- Glows behind three vents in the front of a toy robot's thigh.
- Heights are from the hip axis, widths from the thigh's centre line.
- Vents: 3.7 mm high, at heights 5.3, -2.8 and -10.8 mm; 13, 13.8 and 14.6 mm wide.
- The thigh closes from left and right. Each half has two ribs, 1.2 mm thick, at heights 1.25 and -6.8 mm. They are slotted from 18.6 to 20.1 mm ahead of the hip axis, and the slots end 7 mm from the centre line.
- Lamp: one 3 mm LED, 5.2 mm tall with its flange, which is 3.8 mm across and 1 mm thick. This part holds it, pointing forward.
- A link inside the thigh reaches 7.7 mm ahead of the hip axis.
- Children poke at it through the vents.
- 400,000 a year, two per toy.

One plate behind all three vents needs a single moulding. It is 15.6 by 21.5 mm, which overlaps the widest vent by 0.5 mm a side. At 1.3 mm thick it fits the 1.5 mm slots. Tinted polycarbonate lets the light through and doesn't crack when poked.

It needs no glue or screws in the thigh. Four notches, 1.4 mm high and 0.9 mm deep, fit over the ribs: the slots hold the plate fore and aft, the notches hold its height, and the closing halves trap it sideways.

Each vent has its own lamp, in a round socket 5.3 mm outside with a 3.1 mm bore, which leaves 0.05 mm all round for glue. The sockets are 4.3 mm tall, so each LED's flange lands on its socket's end and the tip stops 0.1 mm short of the plate. They stand at heights 5, -2.8 and -10.8 mm. Level with its vent, the upper one would overhang the plate's edge by 0.25 mm, so it sits 0.3 mm lower. Behind the lamps, 5.7 mm is left ahead of the link for leads and wires. Plate and sockets draw in one line, and the gate is on the upper edge, out of sight.

The brief's one LED can't light three vents. Through a clear plate, its beam leaves within 2.6 mm of the lamp's axis, while the outer vents start 6.2 mm from the middle lamp's axis and would get only stray light. Two more LEDs in each thigh are therefore asked of the designer of the toy's circuit. It then feeds six thigh lamps instead of two: at 8 to 12 mA each, 48 to 72 mA instead of 16 to 24 mA, with a resistor to suit.

Even with a lamp each, the beams alone light only 5.2 mm of vents that are 13 to 14.6 mm wide. So the plate is moulded in a light-diffusing grade of the tinted polycarbonate, which scatters the light sideways, as a clear plate would show three dots. A first sample must show that the glow reaches the vents' ends, up to 7.3 mm from a lamp.

The part in build123d (millimetres):

```python
"""Thigh lens. x runs across from the centre line, y up from the hip axis, and z backward from the plate's front face, 20 mm ahead of that axis."""

from math import cos, degrees, radians, sin, tan
from build123d import *

def rect(x0, x1, y0, y1):
    return [(x0, y0), (x1, y0), (x1, y1), (x0, y1)]


RIB = 1.2
BOND = 0.05  # glue gap round the lamp
VENTS = [(5.3, 6.5), (-2.8, 6.9), (-10.8, 7.3)]
LAMPS = (5, VENTS[1][0], VENTS[2][0])  # heights; the upper socket sits a little below its vent's middle, to stay on the plate
THIGH_LENS_RIBS = (1.25, -6.8)
LENS_T = 1.3


def inset(points, by):
    """The corners of an outline, drawn either way round, with its sides moved in by one distance or by one each."""
    spots = [Vector(p[:2]) for p in points]
    steps = by if isinstance(by, list) else [by] * len(spots)
    way = 1 if sum(a.cross(b).Z for a, b in zip(spots, spots[1:] + spots[:1])) > 0 else -1
    inward = [Vector(0, 0, way).cross(b - a).normalized() for a, b in zip(spots, spots[1:] + spots[:1])]
    corners = []
    for k, spot in enumerate(spots):
        a, b, p, q = inward[k - 1], inward[k], steps[k - 1], steps[k]
        turn = a.cross(b).Z
        shift = a * p if abs(turn) < 1e-6 else Vector(p * b.Y - q * a.Y, q * a.X - p * b.X) / turn
        corners.append((spot + shift, turn * way > 0))
    return corners


def contour(points, by=0.0, r=0.0, height=lambda p: 0):
    """An outline moved in by so much, with its corners rounded by r or by their own third number."""
    corners, turns, edges = inset(points, by), [], []
    for k, (spot, convex) in enumerate(corners):
        back, on = corners[k - 1][0] - spot, corners[(k + 1) % len(corners)][0] - spot
        radius = points[k][2] if len(points[k]) > 2 else r
        if not radius:
            turns.append([spot])
            continue
        half = radians(back.get_angle(on)) / 2
        reach = max(radius - (by if convex else -by), 0.2) / tan(half)
        reach = reach if len(points[k]) > 2 else min(reach, 0.45 * back.length, 0.45 * on.length)
        middle = (back.normalized() + on.normalized()).normalized() * reach * (1 - sin(half)) / cos(half)
        turns.append([spot + back.normalized() * reach, spot + middle, spot + on.normalized() * reach])
    turns = [[Vector(p.X, p.Y, height(p)) for p in turn] for turn in turns]
    for turn, following in zip(turns, turns[1:] + turns[:1]):
        edges += [Edge.make_three_point_arc(*turn)] if len(turn) > 1 else []
        edges.append(Edge.make_line(turn[-1], following[0]))
    return Wire(edges)


def between(a, b):
    """The face between two edges: a plane or a cone where it can be."""
    if a.geom_type == GeomType.LINE:
        if abs((a @ 1 - a @ 0).cross(b @ 0 - a @ 0).normalized().dot(b @ 1 - a @ 0)) < 1e-7:
            return Face(Wire.make_polygon([a @ 0, a @ 1, b @ 1, b @ 0]))
    elif (b.arc_center - a.arc_center).cross(a.normal()).length + a.normal().cross(b.normal()).length < 1e-7:
        return Face.revolve(Edge.make_line(a @ 0, b @ 0), degrees(a.length / a.radius), Axis(a.arc_center, (a @ 0 - a.arc_center).cross(a % 0)))
    return Face.make_surface_from_curves(a, b)


def ruled(wires):
    """The solid between outlines of as many edges each."""
    sides = [between(a, b) for low, high in zip(wires, wires[1:]) for a, b in zip(low.edges(), high.edges())]
    return Solid(Shell([Face(wires[0]), *sides, Face(wires[-1])]))


def feature(solid, twin=False, mode=Mode.ADD):
    """Adds or cuts a solid; twin gives it on both sides of x = 0."""
    add(Compound([solid, solid.mirror(Plane.YZ)] if twin else [solid]).solids(), mode=mode)


def plate(points, top, r=0.0):
    """A straight block from z = 0 to its top, with its corners rounded by r."""
    feature(ruled([contour(points, r=r), contour(points, r=r, height=lambda p: top)]))


def pocket(points, floor, top, twin=False):
    """A straight cut from its floor to its top."""
    feature(ruled([contour(points, height=lambda p: floor), contour(points, height=lambda p: top)]), twin, Mode.SUBTRACT)


def post(at, d, start, end, draft=0.6, mode=Mode.ADD):
    """A round boss, pin or hole, d across at z = start and narrowing toward z = end (widening, if draft is negative)."""
    far = d / 2 - abs(end - start) * tan(radians(draft))
    seat = Plane((*at, start), x_dir=(cos(1), sin(1), 0), z_dir=(0, 0, end - start))
    feature(Solid.make_cone(d / 2, far, abs(end - start), seat) if draft else Solid.make_cylinder(d / 2, abs(end - start), seat), mode=mode)


with BuildPart() as lens:  # behind the vents, of a light-diffusing grade
    plate(rect(-7.8, 7.8, VENTS[2][0] - 3, VENTS[0][0] + 2.4), LENS_T, r=1)
    for y in THIGH_LENS_RIBS:
        pocket(rect(6.9, 9, y - RIB / 2 - 0.1, y + RIB / 2 + 0.1), -1, 2, twin=True)
    for y in LAMPS:  # a socket for each vent's lamp
        post((0, y), 5.3, LENS_T, LENS_T + 4.3, draft=1)
        post((0, y), 3 + 2 * BOND, LENS_T, LENS_T + 5, draft=0, mode=Mode.SUBTRACT)

result = lens.part
```
